Liquid enters a reagent pump through a ball valve under its block; please design the valve's body. Z 0 is the block's underside.

The block has an M12 × 1 thread, 8 deep, then an 11 mm bore up to a flat ceiling at Z 11. A 3 mm passage leaves the ceiling, centred 2.1 mm off the axis. The ball is glass, 5 mm, and loose. It must shut by its own weight and rise 2 mm before it meets the ceiling.

A filling tube, 7 mm outside, is pushed in from below until its end stands at Z 1.5. It must be airtight and stay on. A 4 mm return tube hangs 10.5 mm from the axis.

Pressing the pump puts up to 2 bar on the closed ball. The body is wetted by water, ethanol, bleach and dilute acids, and staff unscrew it for rinsing. 8,000 a year; moulded threads need at least 0.75 mm pitch.

ETFE resists the reagents and, unlike PTFE, can be injection moulded with its thread, which pays at 8,000 a year.

The ball sinks onto a 90° cone and touches it on a 3.5 mm circle. At 2 bar that is 0.2 × 9.8 = 2 N, little for the seat. Four ribs guide the ball with 0.1 to 0.2 mm of play a side, so it always lands on the cone and, when open, meets the ceiling beside the passage. Liquid passes between the ribs.

The body's upper end lands on the port's ceiling and seals there; the hexagon stops 0.4 mm short of the block, so it can't take up the tightening first. The hexagon is 11 mm across flats and leaves room for the return tube. A tight body may need a spanner.

The tube goes 9 mm in. Most of the socket is loose and only guides it. The upper end is reamed to 6.8 mm, 0.2 under the tube, and does the gripping and sealing.

CAD program (FreeCAD, mm):

```python
"""Inlet valve body. A cone seat under four ribs that guide the ball

Z 0 is the body's lower end, 7.5 mm below the block's underside.
BLOCK_Z, PORT_Z, INLET_BALL_Z, INLET_Z and FILLING_TOP are heights in the whole pump, where the block's underside is at 167.
"""

from math import cos, radians, sin, sqrt, tan

import FreeCAD as App
import Part
from FreeCAD import Vector

TAPER = 0.5
SNUG = 0.2
BLOCK_Z = 167
PORT_Z = 178
PORT_D = 12
PORT_THREAD = 8
INLET_BALL = 5
INLET_LIFT = 2
INLET_BALL_Z, INLET_Z, FILLING_TOP = PORT_Z - INLET_LIFT - INLET_BALL / 2, 159.5, 168.5
INLET_THREAD = (BLOCK_Z - 0.4 - INLET_Z, BLOCK_Z + PORT_THREAD - 1 - INLET_Z)
FILLING_TUBE = (7, 0.9)


def hexagon(apothem, z):
    corners = [radians(a) for a in range(30, 391, 60)]
    r = apothem / cos(radians(30))
    return Part.makePolygon([Vector(r * cos(a), r * sin(a), z) for a in corners])


def spin(*points, start=0, arc=360):
    """Revolves an outline of (r, z) about Z."""
    outline = Part.makePolygon([Vector(r, 0, z) for r, z in points + points[:1]])
    solid = Part.Face(outline).revolve(Vector(0, 0, 0), Vector(0, 0, 1), arc)
    solid.rotate(Vector(0, 0, 0), Vector(0, 0, 1), start)
    return solid


def drill(at, along, d, depth):
    """A hole with a point of 118 degrees."""
    point = Part.makeCone(d / 2, 0, 0.3 * d, at + along * depth, along)
    return Part.makeCylinder(d / 2, depth, at, along).fuse(point)


INLET_SOCKET = (Vector(0, 0, 0), Vector(0, 0, 1), FILLING_TUBE[0] - SNUG, FILLING_TOP - INLET_Z + 0.5)

top, socket, (grip, thread) = PORT_Z - INLET_Z, FILLING_TOP - INLET_Z, INLET_THREAD
apex, bore = INLET_BALL_Z - INLET_Z - INLET_BALL / sqrt(2), FILLING_TUBE[0] / 2

body = Part.makeLoft([hexagon(5.5 - grip * tan(radians(TAPER)), 0), hexagon(5.5, grip)], True, True)
body = body.fuse(spin((0, grip), (PORT_D / 2, grip), (PORT_D / 2, thread), (5.4, thread + 0.6), (5.3, top), (0, top)))
body = body.cut(spin(
    (0, 0), (bore + 0.6, 0), (bore + 0.15, 0.8), (bore + 0.08, socket - 3.2), (bore - 0.25, socket - 2.2), (bore - 0.3, socket),  # only the socket's end grips the tube
    (1.5, socket + 0.9), (1.5, apex + 1.5), (3.65, apex + 3.65), (3.75, top), (0, top)))
ribs = [spin((2.6, apex + 2.4), (4, apex + 2.4), (4, top), (2.7, top), start=angle - 10, arc=20)
        for angle in range(45, 360, 90)]
body = body.multiFuse(ribs)
body = body.cut(drill(*INLET_SOCKET))

result = body.removeSplitter()
Part.show(result)
```
